We need a floor and side guards for the robot's power electronics, 1.8 kg in all; 500 a year. A perforated hood closes the top and both ends. It is 222 mm long inside (x), 224 mm wide, with its roof 140 mm above the base plate.

Datum: box centre on the base plate, x forward. M4 threads in the plate:

- for this part: x = -96 and 10, y = ±82
- motor controller: 82 x 96 mm pattern about (58, -10)
- converter: 78 x 30 mm pattern about (60, 76)

A crosswise DIN rail is held at x = -40, y = ±60 by M4 screws from above. Heavy cables drop through a plate opening, 122 x 140 mm, centred at x = -91. Others come in over the sides and are laid from above, ends already fitted. Two motor cables, which move, need tying at the front, y = ±52, 80 mm up. Motors swing outside y = ±120.

The cables have finished ends and are laid from above, so the sides must be open at the top where cables cross. I bend a channel from 1.9 mm S235, 224 mm wide, with walls that reach 139.5 mm only for 71 mm of their length. Ahead of that they drop to 40 mm, and behind to 25 mm.

A 130 mm wide wall is bent up at the front to 96 mm. Pairs of 9 x 3 mm slots at y = ±52 leave bridges for cable ties, so the moving motor cables pull on the tray and not on their terminals.

A notch in the rear floor, 132 mm wide, lets the heavy cables down into the plate's opening. The controller's and converter's screws pass through 4.5 mm holes into the plate. The DIN rail lies partly over the opening, so it gets two clinch nuts in the tray. The sheet is laser cut and zinc plated.

The part in FreeCAD (millimetres):

```python
"""Power tray. Here x counts from the robot's middle, so the box centre lies at x = -198; z = 0 is the top of the base plate."""

import math

import FreeCAD as App
import Part
from FreeCAD import Vector

CORNERS = [(1, 1), (-1, 1), (-1, -1), (1, -1)]
LIGHT, THIN, MID, PLATE, HEAVY = 1.21, 1.9, 3.04, 4.76, 6.35
BEND_R = {LIGHT: 1.5, THIN: 2, MID: 3.5, PLATE: 5.5, HEAVY: 8}
CLEAR = {3: 3.4, 4: 4.5, 5: 5.5, 6: 6.6}
CLINCH_HOLE = 5.4
BOX_X, BOX_L, BOX_W, BOX_H = -198, 220, 224, 140
TRAY_SCREWS = [(x, y) for x in (-294, -188) for y in (-82, 82)]
BOX_RAIL_X = -238
BOX_RAIL_HOLES = 120
CONTROLLER, CONTROLLER_AT, CONVERTER, CONVERTER_AT = (70, 110, 30), (-140, -10), (66, 44, 36), (-138, 76)
TIE_WALL = (130, 96)
TIE_Y = 52
TIE_H = 80

# sections are drawn in XY and then stood up
XZ = App.Placement(Vector(0, 0, 0), App.Rotation(Vector(1, 0, 0), 90)).toMatrix()
YZ = App.Placement(Vector(0, 0, 0), App.Rotation(Vector(1, 1, 1), 120)).toMatrix()


def rounded(points, radii):
    """A polygon face with a radius at each corner; 0 keeps the corner sharp."""
    arcs = []
    for p, r, before, after in zip(points, radii, points[-1:] + points[:-1], points[1:] + points[:1]):
        if r == 0:
            arcs.append((p, None, p))
            continue
        a, b = (before - p).normalize(), (after - p).normalize()
        h = a.getAngle(b) / 2
        middle = p + (a + b).normalize() * (r / math.sin(h) - r)
        arcs.append((p + a * (r / math.tan(h)), middle, p + b * (r / math.tan(h))))
    edges = []
    for (start, middle, end), following in zip(arcs, arcs[1:] + arcs[:1]):
        if middle is not None:
            edges.append(Part.Arc(start, middle, end).toShape())
        edges.append(Part.LineSegment(end, following[0]).toShape())
    return Part.Face(Part.Wire(edges))


def folded(points, t):
    """The section of a bent sheet: one face runs through the points, and the metal lies to their left."""
    line = [Vector(x, y, 0) for x, y in points]
    ways = [(b - a).normalize() for a, b in zip(line, line[1:])]
    lefts = [Vector(-w.y, w.x, 0) for w in ways]
    other = [p + (a + b) * (t / (1 + a.dot(b))) for p, a, b in zip(line, lefts[:1] + lefts, lefts + lefts[-1:])]
    line_r, other_r = [0], [0]
    for a, b in zip(ways, ways[1:]):
        inner, outer = BEND_R[t], BEND_R[t] + t
        left_turn = a.cross(b).z > 0
        line_r.append(outer if left_turn else inner)
        other_r.append(inner if left_turn else outer)
    line_r.append(0)
    other_r.append(0)
    return rounded(line + other[::-1], line_r + other_r[::-1])


def grid(length, width, x=0, y=0):
    return [(x + a * length / 2, y + b * width / 2) for a, b in CORNERS]


def rounded_rectangle(length, width, r, x, y):
    return rounded([Vector(px, py, 0) for px, py in grid(length, width, x, y)], [r] * 4)


def slot(length, width, x, y):
    r = width / 2
    s = length / 2 - r
    a, b = Vector(x - s, y - r, 0), Vector(x + s, y - r, 0)
    c, d = Vector(x + s, y + r, 0), Vector(x - s, y + r, 0)
    return Part.Face(Part.Wire([
        Part.LineSegment(a, b).toShape(),
        Part.Arc(b, Vector(x + s + r, y, 0), c).toShape(),
        Part.LineSegment(c, d).toShape(),
        Part.Arc(d, Vector(x - s - r, y, 0), a).toShape(),
    ]))


def unit_screws(size, at):
    """The screws in the end flanges of a unit that lies on the tray."""
    return grid(size[0] + 12, size[1] - 14, *at)


UNIT_SCREWS = unit_screws(CONTROLLER, CONTROLLER_AT) + unit_screws(CONVERTER, CONVERTER_AT)

half, rear, front = BOX_W / 2, BOX_X - BOX_L / 2, BOX_X + BOX_L / 2

section = folded([(-half, BOX_H - 0.5), (-half, 0), (half, 0), (half, BOX_H - 0.5)], THIN)
tray = section.transformed(YZ).translated(Vector(rear, 0, 0)).extrude(Vector(BOX_L - 5, 0, 0))

# cable ways, open to the top
ways = [rounded_rectangle(228, 200, 10, front, BOX_H), rounded_rectangle(70, 230, 10, rear, BOX_H)]
for way in ways:
    tray = tray.cut(way.transformed(XZ).translated(Vector(0, BOX_W, 0)).extrude(Vector(0, -2 * BOX_W, 0)))

section = folded([(front - 10, 0), (front, 0), (front, TIE_WALL[1])], THIN)
wall = section.transformed(XZ).translated(Vector(0, TIE_WALL[0] / 2, 0)).extrude(Vector(0, -TIE_WALL[0], 0))
tray = tray.fuse(wall).removeSplitter()

# bridges to tie the motor cables to
cuts = [
    slot(9, 3, y, z).transformed(YZ).translated(Vector(front, 0, 0)).extrude(Vector(-THIN, 0, 0))
    for y, z in grid(2 * TIE_Y, 12, 0, TIE_H)
]

cuts.append(rounded_rectangle(54, 132, 8, BOX_X - BOX_L / 2, 0).extrude(Vector(0, 0, THIN)))
for x, y in TRAY_SCREWS + UNIT_SCREWS:
    cuts.append(Part.makeCylinder(CLEAR[4] / 2, THIN, Vector(x, y, 0)))
for s in (-1, 1):
    cuts.append(Part.makeCylinder(CLINCH_HOLE / 2, THIN, Vector(BOX_RAIL_X, s * BOX_RAIL_HOLES / 2, 0)))

result = tray.cut(cuts).removeSplitter()
Part.show(result)
```
